In the roof of a servo's glass-filled nylon shell, something has to steady the free end of each of two fixed steel gear pins, 1.47 mm in diameter, against up to 52 N sideways. From the level where the gear below may touch, the pin reaches 1.0 mm up, the last 0.2 mm of it chamfered, the shell's boss (4.3 mm across) begins at 0.15 mm and the roof's outer face lies at 1.6 mm or more. The pins don't turn, but they are rooted in another moulding, whose spacing can differ from the roof's by a few hundredths of a millimetre, and they have to find their way in blind as the shell closes. With two per servo, 60,000 are needed each year.

Bare nylon would take the pin's edge at 52 / (1.47 x 0.8) = 44 MPa and would wear where the gear rubs. A bronze bush of 2.7 mm spreads the load over 0.85 mm of boss to about 23 MPa and gives the gear a sound face to run against.

The length is 1.1 mm, so it covers the pin's end and leaves at least 0.5 mm of roof above. Round it the boss keeps a wall of 0.8 mm.

The bore is 1.55 mm. Nothing turns in it, so a close fit would gain little, and 0.08 mm of room takes up the difference between the two mouldings. The pin can lean by that much under load. A 0.2 mm chamfer at the mouth catches the pin as the shell closes, and a 0.1 mm one outside at the far end starts the press into the boss. It is turned, knurled, drilled and parted off in one holding.

The part in FreeCAD (millimetres):

```python
"""Pin bush. Knurled outside; the knurl isn't drawn, and BUSH_D is the diameter before it is raised. The pin enters at z = 0; the other end goes into the roof's boss first."""

import FreeCAD as App
import Part
from FreeCAD import Vector

CHAMFER = 0.1
PIN_LEAD_IN = 0.2
BUSH_D = 2.7
BUSH_L = 1.1
BUSH_BORE = 1.55  # the pins don't turn in the bushes; the room takes up what the two mouldings differ in the pins' distance

profile = Part.makePolygon([
    Vector(BUSH_BORE / 2 + PIN_LEAD_IN, 0, 0),
    Vector(BUSH_D / 2, 0, 0),
    Vector(BUSH_D / 2, 0, BUSH_L - CHAMFER),
    Vector(BUSH_D / 2 - CHAMFER, 0, BUSH_L),
    Vector(BUSH_BORE / 2, 0, BUSH_L),
    Vector(BUSH_BORE / 2, 0, PIN_LEAD_IN),
    Vector(BUSH_BORE / 2 + PIN_LEAD_IN, 0, 0),
])
bush = Part.Face(profile).revolve(Vector(0, 0, 0), Vector(0, 0, 1), 360)

result = bush
Part.show(result)
```
